Please design the hold-down for a 12 kg battery in a mobile robot. There are two batteries in each robot and five robots a year, so we need ten.

The battery's flat top is 238 mm wide. Take its middle as the datum across the width. Two upright M6 rods stand 134 mm to either side of it and end 18 mm above the battery's top; a locknut up to 8 mm high goes on each. The hold-down lies on the line between the rods. The battery is 129 mm deep, and that line runs 30 mm off the middle of this depth. The poles stand 100 mm to either side of the datum; their clamps come to within 44 mm of the rods' line and are live. Frame plates begin 158 mm from the middle.

If the robot topples, the battery must stay in place: take three times its weight, 353 N, pulling away from its seat. The hold-down comes off at each battery change. Use is indoors.

This is a beam on two rods, loaded by the battery's lid between them. A plain flat bar does it: 25 × 8 mm aluminium 6061-T6, sawn to 290 mm, with a 6.6 mm hole for each rod and an insulating sleeve round its middle.

The 353 N pull at the battery's middle, 30 mm from the bar's line. The battery therefore tips about its bottom edge on the other side of that line, 34.5 mm from it, and loads the bar with 353 N × 64.5/34.5 = 660 N. With this spread over the lid's 238 mm and the rods 268 mm apart, the middle bends with 330 N × (134 − 59.5) mm = 24.6 N m. The section's modulus is 25 × 8²/6 = 267 mm³, so the stress is 92 MPa, well under what the alloy bears. The holes are near the ends, where there is little bending.

The thickness also suits the rods: 8 mm of bar, up to 1 mm of sleeve under it and up to 8 mm of nut leave at least 1 mm of the 18 mm showing. At 25 mm wide, the bar's edge stays 31 mm from the live clamps. The ends reach 145 mm from the middle, clear of the frame.

A bare bar would be a hazard: when it is lifted off at a battery change, its 290 mm could bridge the poles, which are 200 mm apart, and short the battery. So a sleeve of polyolefin heat-shrink tube, 250 mm long and at most 1 mm thick, is shrunk round its middle, between the nuts; the bare ends are then too far apart to touch both poles.

Sawing, two drilled holes and a shrunk sleeve need no tooling, and the bar works either way up.

CAD program (FreeCAD, mm):

```python
"""Battery bar."""

import FreeCAD as App
import Part
from FreeCAD import Vector

CLEAR = {3: 3.4, 4: 4.5, 5: 5.5, 6: 6.6, 8: 9.0}  # ISO 273 medium
SIDES = {-1: "left", 1: "right"}
BAR = (25, 290, 8)  # an insulating sleeve, 250 long and at most 1 thick, is shrunk round its middle
TIE_Y = 134


def bore(d, depth, at):
    """A flat-ended hole down from the given point."""
    return Part.makeCylinder(d / 2, depth, at, Vector(0, 0, -1))


bar = Part.makeBox(*BAR, Vector(-BAR[0] / 2, -BAR[1] / 2, 0))
bar = bar.cut([bore(CLEAR[6], BAR[2], Vector(0, s * TIE_Y, BAR[2])) for s in SIDES])

result = bar
Part.show(result)
```
